A round arm for a model servo, to which the builder hooks the steering link. He should be able to push it on by thumb, without feeling any play, and choose among hooking points on all four sides, 7 to 8.5 mm from the axis, for 1.5 mm link pins.

Heights count from the lower end of the output spline. The spline has 25 vees of 90°, 5.9 mm over the tips and 5.23 mm over the roots, and ends at 3.9 mm, where the shaft has an M2.5 thread. The screw is 6 mm long, with a 5 mm head. The case surrounds the spline with a round well of 12 mm, whose rim is at 0.4 mm. At stall the servo gives 0.9 N m, or 122 N at a point 7.4 mm out. It is used outdoors, in dirt and wet. Volume: 30,000 a year.

Acetal slides well on a link pin, takes up little water and gives enough to fit a spline tightly, so I mould the horn in it. Every flank of the socket is 0.01 mm tight, which removes the play and still lets a thumb push it home. A cone at the mouth finds the spline.

The disc is 20.5 mm across and 2 mm thick. Four groups of three 1.6 mm holes lie at 7.4 and 8.2 mm from the axis. At stall a link pin presses with 122 / (1.5 x 2) = 41 MPa, which acetal stands for short spells. Outside the farthest holes 1.3 mm of rim remains.

The hub is 9.4 mm at its widest and so turns freely in the 12 mm well; it holds the disc 3 mm above the rim. The screw's head sits in a shallow well and clamps a 0.8 mm floor on the shaft's end. A ring groove, bridged by eight ribs, thins the middle of the disc.

CAD program (CadQuery, mm):

```python
"""Horn. Its lower end, z = 0, lies at the lower end of the spline; the constants ending in _Z count from the underside of the servo, 36 mm further down."""

import math
import cadquery as cq

DRAFT = 0.6
LEAD_IN = 0.2
ROOT_R = 0.4
SPLINE_TEETH, SPLINE_D, SPLINE_ROOT_D, SPLINE_Z, SHAFT_TOP_Z = 25, 5.9, 5.23, 36, 39.9  # Futaba 25-tooth spline, 6 mm nominal: 90 degree vees, tips 0.1 wide
HORN_D = 20.5
HORN_T = 2
HORN_TOP_Z = 41.4
HORN_Z, HUB_D, SOCKET_D, SPLINE_GRIP = SPLINE_Z, 9.4, 5.4, 0.01  # the socket is tight by the grip on every flank and pushes on by thumb
HORN_HOLE_D, HORN_HOLE_R, HORN_HOLE_PITCH = 1.6, 7.4, 3.5
WELL_D, WELL_Z, RING_D, GROOVE_D, GROOVE_DEPTH, HORN_RIB_W, HORN_RIBS = 5.9, 40.7, 7, 9.2, 0.9, 0.45, 8
HORN_CLEAR_D = 2.7


def lean(height):
    """How far a drafted wall moves over that height."""
    return height * math.tan(math.radians(DRAFT))


def spline_outline(grip=0):
    """Square vees round a circle, with a tooth on +x; grip moves every flank inward."""
    half_pitch = math.pi / SPLINE_TEETH
    root_r = SPLINE_ROOT_D / 2 - grip * math.sqrt(2)
    tip_r = root_r * math.sin(math.pi / 4) / math.sin(math.pi / 4 - half_pitch)  # where neighbouring flanks meet
    points = []
    for i in range(2 * SPLINE_TEETH):
        r = root_r if i % 2 else tip_r
        points.append((r * math.cos(i * half_pitch), r * math.sin(i * half_pitch)))
    return points


def horn_holes():
    points = []
    for side in (-HORN_HOLE_R, HORN_HOLE_R):
        for k in (-1, 0, 1):
            points += [(side, k * HORN_HOLE_PITCH), (k * HORN_HOLE_PITCH, side)]
    return points


def make_horn():
    height = HORN_TOP_Z - HORN_Z
    hub_h = height - HORN_T
    horn = (
        cq.Workplane("XY")
        .workplane(offset=hub_h)
        .circle(HORN_D / 2)
        .pushPoints(horn_holes())
        .circle(HORN_HOLE_D / 2)
        .extrude(HORN_T)
        .union(cq.Workplane(obj=cq.Solid.makeCone(HUB_D / 2 - 2 * lean(hub_h), HUB_D / 2, hub_h)))
    )
    horn = horn.edges("%CIRCLE").filter(lambda e: abs(e.radius() - HUB_D / 2) < 0.01).fillet(ROOT_R)

    # Ring groove with its ribs, and the screw's well
    top = cq.Workplane("XY", origin=(0, 0, height))
    ribs = top.polarArray(RING_D / 2, 0, 360, HORN_RIBS).rect(GROOVE_D / 2, HORN_RIB_W).extrude(-GROOVE_DEPTH)
    groove = top.circle(GROOVE_D / 2).circle(RING_D / 2).extrude(-GROOVE_DEPTH).cut(ribs)
    horn = horn.cut(groove)
    horn = horn.faces(">Z").workplane(origin=(0, 0, height)).cboreHole(HORN_CLEAR_D, WELL_D, HORN_TOP_Z - WELL_Z)

    # Serrated socket and its lead-in
    depth = SHAFT_TOP_Z - HORN_Z
    lead_in = cq.Solid.makeCone(SPLINE_D / 2 + LEAD_IN, SPLINE_D / 2 - 2 * LEAD_IN, 3 * LEAD_IN)
    socket = (
        cq.Workplane("XY")
        .polyline(spline_outline(SPLINE_GRIP))
        .close()
        .extrude(depth)
        .union(cq.Workplane("XY").circle(SOCKET_D / 2).extrude(depth))
    )
    return horn.cut(socket).cut(cq.Workplane(obj=lead_in))


result = make_horn()
```
